Each eye of our toy puppy should glow as a ring of separate bright bars on black. You design the plate that forms the ring; one design must fit both eyes.

Measure from the centre of the plate's seat. The seat is round, 18.1 mm across, with a notch 2.6 mm wide that reaches 10.3 mm from the centre. The plate goes in at about 48 degrees to its own axis and the seat's side slants to suit, so opposite the notch the floor reaches 1.7 mm further. Behind it lie five lamp chambers, open out to 7.7 mm from the centre. The walls between them slant in the same way, and are 1.2 to 1.7 mm wide where they meet the seat. Seen from the front, anticlockwise from the notch, they lie at 40, 120, 180, 260 and 320 degrees in one eye, and at 40, 100, 180, 240 and 320 in the other.

A self-adhesive diffusing film, 16.2 mm across and 0.5 mm thick, goes on the plate's back and must not hold it off the seat. The visor leaves 2 mm of room in front of the seat.

No bar may be lit by two lamps. The plate is glued in and carries no load. 200,000 a year.

All the wall angles in both eyes are multiples of 20 degrees from the notch. Eighteen bars with an opaque web at every 20 degrees therefore suit either eye: each wall meets a web, and no bar straddles two lamps.

The webs are 0.95 mm wide. The walls behind them are wider and cover 0.1 to 0.4 mm of the bar on either side, so ten of the eighteen bars are dimmer along one edge. The bars run from 5.1 to 7.6 mm from the centre, just inside the chambers, and widen outward from about 0.8 to 1.7 mm.

Black ABS blocks the light between bars, and moulding forms all eighteen openings in one shot with a straight pull. The plate is 18 mm across and 1.5 mm thick, which leaves 0.5 mm to the visor's limit.

A key, 2.4 mm wide and standing out 1.2 mm, drops into the notch, so the plate cannot go in turned. The gate lies at the edge opposite the key, near the back, where the seat's slanting side leaves room for its stub. The back has a recess, 16.4 mm across and 0.5 mm deep. It centres the film and takes its full thickness, so the rim still sits on the seat.

The part in build123d (millimetres):

```python
"""Eye plate. A ring of bars with its key along X; the diffuser lies in its back."""

import math
from build123d import *

PLAY = 0.1
EYE_R = 9
EYE_BARS = 18
EYE_BAR = (5.1, 7.6, 0.95)
EYE_KEY = (2.4, 1.2)
EYE_PLATE_T = 1.5
DIFFUSER_T = 0.5
DIFFUSER_R = 8.1
LOW = (Align.CENTER, Align.CENTER, Align.MIN)


def polar(centre, radius, degrees):
    return centre[0] + radius * math.cos(math.radians(degrees)), centre[1] + radius * math.sin(math.radians(degrees))


(inner, outer, web), pitch = EYE_BAR, 360 / EYE_BARS
with BuildPart() as plate:
    with BuildSketch():
        Circle(EYE_R)
        with Locations((EYE_R, 0)):
            Rectangle(2 * EYE_KEY[1], EYE_KEY[0])
        for k in range(EYE_BARS):
            Polygon(*(polar((0, 0), r, (k + 0.5) * pitch + s * (pitch - math.degrees(web / r)) / 2) for r, s in ((inner, -1), (outer, -1), (outer, 1), (inner, 1))), align=None, mode=Mode.SUBTRACT)
    extrude(amount=EYE_PLATE_T)
    Cylinder(DIFFUSER_R + PLAY, DIFFUSER_T, align=LOW, mode=Mode.SUBTRACT)

result = plate.part
```
